Two stainless tubes stick out sideways from a robot's claw, and their inner ends are pressed flat. A blow on a tube would fold it there. Design the piece behind them that stops this and ties both to the claw. One a year.

Datum: the point on the claw's middle plane where the tubes meet; x runs aft.
- Tubes: 35 x 1.5 mm, 285 mm long, level and swept 13° aft. Each is about 3 mm thick, fore and aft, for its first 12 mm, and fully round again 54 mm out.
- Claw plates: 4 mm steel. Their inner faces are 34 mm from the middle plane at x = 0 and 42 mm at x = 100.
- The tubes leave through a 78 mm hole in each plate, centred at x = -10 and 3 mm below the datum.

A tube yields at roughly 1 kN aft on its outer end; take that as the worst blow.

The flat root is the weak place, so the support has to reach out to where the tube is nearly round. I use a flat web, laser-cut from 5 mm S355 and set level in the plane of the tubes, so that it takes the push edge-on.

Its front edges follow the backs of both tubes. They start at the middle and run out along the swelling to 45 mm each side, nine tenths of the way to the round section. These two ears stand out through the holes in the claw plates.

At x = 28, about 1 mm ahead of the holes' rear edge, the web steps in and continues between the plates to x = 55. That gives 26 mm of weld on each plate. A gap of 0.1 mm to plates and tubes lets it go in before welding. The ears span 91 mm and the plates are only 73 mm apart there, so the web goes sideways into one plate's hole before the other plate is set on. The tubes are welded along the front edges.

The part in CadQuery (millimetres):

```python
"""Tube web. It lies behind both tubes and ties them to the claw plates, so that their flat ends aren't bent.

It is drawn in its place on the robot: the brief's datum is at x = 307, y = 0, z = 551, with x aft and z up.
"""

import math
import cadquery as cq

RIGHT = 1
WELD_GAP = 0.1
CLAW_W = (110, 335, 11)  # x, z and the half-width there
CLAW_SPREAD = (0.075, 0.058)  # the plates part along x and along z
CLAW_T = 4
TUBE_D = 35
TUBE_WALL = 1.5
TUBE_FLAT = 12
TUBE_SWEEP = 13
TUBE_ROOT = (307, 551)
TUBE_SWELL, TUBE_W = TUBE_FLAT + 1.2 * TUBE_D, 0.35  # where it is round again; where it begins
TUBE_WEB = (5, 335, 362)  # behind the tubes: thickness, x in the claw's hole, x of its back


def unit(angle):
    return cq.Vector(math.cos(math.radians(angle)), math.sin(math.radians(angle)), 0)


def claw_plane(side):
    """The outer face of a claw plate."""
    x, z, w = CLAW_W
    return cq.Plane(
        origin=(x, side * w, z),
        xDir=(1, side * CLAW_SPREAD[0], 0),
        normal=(-CLAW_SPREAD[0], side, -CLAW_SPREAD[1]),
    )


def beside(plane, x, z):
    """The point of a nearly upright plane at (x, z) of the side view."""
    at, way = plane.origin, plane.zDir
    return cq.Vector(x, at.y - (way.x * (x - at.x) + way.z * (z - at.z)) / way.y, z)


def tube_place(side):
    sweep = unit(TUBE_SWEEP)
    return cq.Plane(
        origin=(TUBE_ROOT[0], side * TUBE_W, TUBE_ROOT[1]),
        xDir=(sweep.x, -side * sweep.y, 0),
        normal=(sweep.y, side * sweep.x, 0),
    )


thick, neck, back = TUBE_WEB
low = TUBE_ROOT[1] - thick / 2
flank = [
    tube_place(RIGHT).toWorldCoords((deep + WELD_GAP, 0, along))
    for deep, along in ((TUBE_WALL, 0), (TUBE_WALL, TUBE_FLAT), (TUBE_D / 2, TUBE_SWELL))
]
claw_inside = cq.Workplane(claw_plane(RIGHT)).workplane(offset=-CLAW_T - WELD_GAP).plane
inner = [beside(claw_inside, x, low) for x in (neck, back)]
ear = flank[1] + (flank[2] - flank[1]) * 0.9
half = [(p.x, p.y) for p in (flank[1], ear, cq.Vector(neck, ear.y, 0), *inner)]

result = (
    cq.Workplane("XY", origin=(0, 0, low))
    .polyline([(flank[0].x, 0), *((x, -w) for x, w in half), *half[::-1]])
    .close()
    .extrude(thick)
)
```
